A pallet shuttle lifts its load on two long bars, and this is the top plate of one: under an off-centre pallet it takes 977 kg, spread along it, and 600 are needed a year. Two ribs, 16 wide, 25 high and 1,136 long, are welded under it 66 mm either side of its centreline and rest on lifting points ±508 mm from mid-length; two guide pins with Ø36 heads, each with four M5 threads 8 mm deep on an 18 mm square, hang from it at ±430 mm from mid-length, 37 mm to one side of the centreline. A 2 mm rubber pad is bonded on top, and the whole moves up and down in an opening 154 wide and 1,190 long.

The plate is the upper flange of a beam, so I size it with its ribs. At 150 x 6 in S355, the section has a modulus of 7,060 mm³ at the ribs' lower edge. The load gives 977 × 9.81 × 1.016 / 8 = 1,217 N m, so 172 MPa there and about half that in the plate. S355 holds twice as much.

The outline is 1,182 x 150 with 6 mm corners. That leaves 2 mm at each side and 4 at each end of the opening, and covers the ribs' full width.

It is laser-cut, then countersunk for eight M5 screws in two groups of four, over the guide pins. The countersinks go 2.9 mm deep, so the heads lie flush under the pallet. An M5 x 12 screw has 6 mm left for the pin.

The part in build123d (millimetres):

```python
"""Bar plate."""

from build123d import *

REAR = -1
FRONT = 1
ENDS = {REAR: "rear", FRONT: "front"}
CLEAR = {3: 3.4, 4: 4.5, 5: 5.5, 6: 6.6, 8: 9}
SUNK_HEAD = 2.24  # ISO 10642, times the thread
LEAD_IN = 0.5
AISLE_Y = 331
BAR_L = 1182
BAR_W = 150
BAR_T = 6
PIN_X = 430
PIN_Y = 294
PIN_SCREW = 9
PIN_HOLES = [(j * PIN_SCREW, k * PIN_SCREW) for j in (-1, 1) for k in (-1, 1)]
BAR_SCREWS = [(end * PIN_X + x, PIN_Y - AISLE_Y + y) for end in ENDS for x, y in PIN_HOLES]


def window(middle, size, radius):
    with BuildSketch() as sketch:
        with Locations(middle):
            RectangleRounded(*size, radius) if radius else Rectangle(*size)
    return sketch.sketch


def pad(sketch, z0, z1, plane=Plane.XY, mode=Mode.ADD):
    extrude(plane.offset(z0) * sketch, z1 - z0, dir=plane.z_dir, mode=mode)


def bosses(places, d, z0, z1, plane=Plane.XY, mode=Mode.ADD):
    with Locations(*[plane.location * Pos(u, v, (z0 + z1) / 2) for u, v in places]):
        Cylinder(d / 2, abs(z1 - z0), mode=mode)


def holes(places, d, z0, z1, plane=Plane.XY):
    bosses(places, d, z0, z1, plane, Mode.SUBTRACT)


def seats(places, d, mouth, floor, plane=Plane.XY, lead=LEAD_IN):
    """Holes with a 45 degree lead-in at the mouth."""
    holes(places, d, mouth, floor, plane)
    way = 1 if floor > mouth else -1
    with Locations(*[plane.location * Pos(u, v, mouth + way * lead / 2) for u, v in places]):
        Cone(*(d / 2 + lead, d / 2)[::way], lead, mode=Mode.SUBTRACT)


def countersunk(places, d, mouth, floor, plane=Plane.XY):
    seats(places, CLEAR[d], mouth, floor, plane, (SUNK_HEAD * d - CLEAR[d]) / 2)


with BuildPart() as part:
    pad(window((0, 0), (BAR_L, BAR_W), 6), 0, BAR_T)
    countersunk(BAR_SCREWS, 5, BAR_T, 0)

result = part.part
```
